Above the pan bearings of a camera turret, a fixed carrier has to hold three electrical parts in line with the axis. Four M3 pillars, 12 mm high, support it at radius 36 mm on the diagonals, and four more stand on top. Together they carry up to 51 N in a hard landing.

- A slip ring with a Ø22 mm body hangs through the middle, on three M2.5 screws at radius 17.5 mm.
- An encoder head, 3.5 mm thick, sits underneath at (−19, 0) mm, on two Ø2 mm pegs 12 mm apart in y. It reads a ring whose face is 8.1 mm above the pillars' feet.
- A circuit board hangs 3 mm below, on M2.5 screws at (±32.5, 48) mm.

The space is Ø151 mm, dry and shielded from dust. At 60° from x toward y, a Ø9 mm socket reaches in through its wall to radius 66 mm, centred 17.1 mm above the pillars' feet. 60 a year.

Everything mounts on one level, so the carrier can be a flat plate: 2.5 mm aluminium 6061, cut by laser and left unbent. That thickness gives M2.5 screws a full diameter of thread, so no nuts are needed in a crowded space.

The outline is a Ø82 mm disc for the pillars, joined to a 75 mm wide tongue that reaches 5 mm past the board's screws. Its corners stay inside radius 65 mm, clear of the socket. A long slot lies between the centre hole and the line of the board's screws.

The centre hole is 24 mm, 1 mm clear of the slip ring's body all round. The encoder head hangs from the underside at 12 mm, so its face is at 8.5 mm and the reading gap is 0.4 mm. Its peg holes are 2.05 mm and made in a jig with the threads, because a laser-cut edge would not place the head closely enough.

CAD program (CadQuery, mm):

```python
"""Pan bracket. z = 0 is its underside, 12 mm above the pillars' feet."""

import math
import cadquery as cq

CLEAR = {2: 2.4, 2.5: 2.9, 3: 3.4, 4: 4.5}  # clearance holes for metric screws
MOUNT_T = 3
SHAFT_BORE = 23
PILLAR_R = 36
BRACKET_T = 2.5
BRACKET_D = 82
PAN_HEAD_AT = (-19, 0)
HEAD_PEG_R = 6
PEG_HOLE = 2.05
PAN_SLIP_SCREW_R = 17.5
AXIS_BOARD = (37, 43.5, 70)
AXIS_HOLES = [(-32.5, 48), (32.5, 48)]


def polar(r, angle):
    return r * math.cos(math.radians(angle)), r * math.sin(math.radians(angle))


def circle_of(r, count, start=0):
    return [polar(r, start + 360 * k / count) for k in range(count)]


PILLAR_AT = circle_of(PILLAR_R, 4, 45)
PAN_SLIP_SCREW_AT = circle_of(PAN_SLIP_SCREW_R, 3)
PAN_PEG_AT = [(PAN_HEAD_AT[0], PAN_HEAD_AT[1] + s * HEAD_PEG_R) for s in (1, -1)]

reach = AXIS_HOLES[1][1] + 5
part = (
    cq.Workplane("XY")
    .circle(BRACKET_D / 2)
    .extrude(BRACKET_T)
    .union(
        cq.Workplane("XY")
        .center(0, reach / 2)
        .rect(2 * AXIS_BOARD[0] + 1, reach)
        .extrude(BRACKET_T)
    )
    .edges("|Z")
    .filter(lambda e: e.Center().y > 1)
    .fillet(MOUNT_T)
)
part = part.cut(
    cq.Workplane("XY")
    .center(0, BRACKET_D / 2 - 4)
    .slot2D(BRACKET_D / 2, reach / 3)
    .extrude(BRACKET_T)
)

for places, d in [
    ([(0, 0)], SHAFT_BORE + 1),
    (PILLAR_AT, CLEAR[3]),
    (AXIS_HOLES + PAN_SLIP_SCREW_AT, 2.5),
    (PAN_PEG_AT, PEG_HOLE),
]:
    part = part.cut(cq.Workplane("XY").pushPoints(places).circle(d / 2).extrude(BRACKET_T))

result = part
```
